- Closes one of five windows in the face of a mower's drive wheel, so that clippings don't pass through, and gives the wheel a contrasting colour.
- Window, measured from the axle: radius 69 to 91 mm, 18 mm wide at the inner end and 26 mm at the outer, with corner radii of 3 and 5 mm. It goes through a 4 mm wall of grey-black glass-filled polypropylene.
- Free room behind the wall: radius 65 to 95 mm, 16 mm to each side of the window's centreline, 10 mm deep.
- Nothing may stand proud of the wheel's outer face, which can rub along low kerbs.
- It must stay in for the mower's life, through wet, sun and knocks from outside.
- Ten per mower, 300,000 a year.

It goes in from behind, where its flange keeps it from falling out through the face, and is welded there. A knock from outside pushes the flange off the wall, so then the weld alone holds the piece, and it must run all round. That calls for the wheel's own plastic: PP-GF30, coloured grey. It needs a UV stabiliser, since polypropylene turns brittle in the sun and the grey has too little carbon black to shield it.

A flange 1.6 mm thick reaches 1.5 mm past the window all round and gives the weld its land. An ultrasonic weld in polypropylene doesn't start reliably between flat faces, so a pointed ridge 0.5 mm high runs along the land's middle, all round. It melts first, and spreads over the land as the flange is pressed home. The pad in front of the flange is at least 0.1 mm smaller than the window on every side, so it drops in without forcing. It is 3 mm high in a 4 mm wall, which leaves its face 1 mm behind the wheel's face, out of reach of a kerb.

The face is dished 2 mm deep with sides sloping at 35 degrees. This takes the middle down to 2.6 mm, where a solid pad would be 4.6 mm thick and would sink as it cooled.

With no undercut, it is moulded in two plain halves that part at the flange's back. Straight sides would drag along the mould as the piece comes out, so pad and flange have 1 degree of draft, narrowing towards the face, which takes 0.05 mm off each side of the pad there.

The model, in CadQuery:

```python
"""Wheel insert. A grey pad that fills a spoke's window; its flange is welded on from behind.
x runs out from the axle; z runs towards the wheel's outer face, which is at 17, from the middle of the wheel's width."""

import math
import cadquery as cq

WHEEL_HALF = 17
WHEEL_WALL = 4
WINDOW = [(69, -9, 3), (91, -13, 5), (91, 13, 5), (69, 9, 3)]
UP = cq.Vector(0, 0, 1)


def slope(degrees):
    return math.tan(math.radians(degrees))


def outline(corners, inset=0.0, z=0.0):
    """A counter-clockwise convex polygon (x, y, corner radius) at height z, drawn in by inset."""
    edges, ends, n = [], [], len(corners)
    points = [cq.Vector(x, y, z) for x, y, _ in corners]
    for k, (_, _, radius) in enumerate(corners):
        here = points[k]
        before, after = (here - points[k - 1]).normalized(), (points[(k + 1) % n] - here).normalized()
        left = UP.cross(before) + UP.cross(after)
        here = here + left * (inset / (1 + before.dot(after)))
        turn = math.atan2(before.cross(after).z, before.dot(after))
        r = max(radius - inset, 0.3)
        reach = r * math.tan(turn / 2)
        middle = here + (after - before).normalized() * (r / math.cos(turn / 2) - r)
        ends.append((here - before * reach, middle, here + after * reach))
    for k, corner in enumerate(ends):
        edges.append(cq.Edge.makeThreePointArc(*corner))
        edges.append(cq.Edge.makeLine(corner[-1], ends[(k + 1) % n][0]))
    return cq.Wire.assembleEdges(edges)


def prism(corners, z0, z1, draft, inset=0.0):
    """The outline at z0, drawn to z1, where it is smaller by the draft."""
    wires = [outline(corners, inset, z0), outline(corners, inset + abs(z1 - z0) * slope(draft), z1)]
    return cq.Workplane(obj=cq.Solid.makeLoft(wires, True))


back = WHEEL_HALF - WHEEL_WALL
part = prism(WINDOW, back - 1.6, back, 1, -1.5).union(prism(WINDOW, back, back + 3, 1, 0.1))
# the ridge that starts the weld, 0.1 wide at its tip; drawn as moulded, before it melts
ridge = prism(WINDOW, back, back + 0.5, 30, -1.09).cut(prism(WINDOW, back, back + 0.5, -30, -0.41))
part = part.union(ridge).cut(prism(WINDOW, back + 3, back + 1, 35, 2.2))

result = part
```
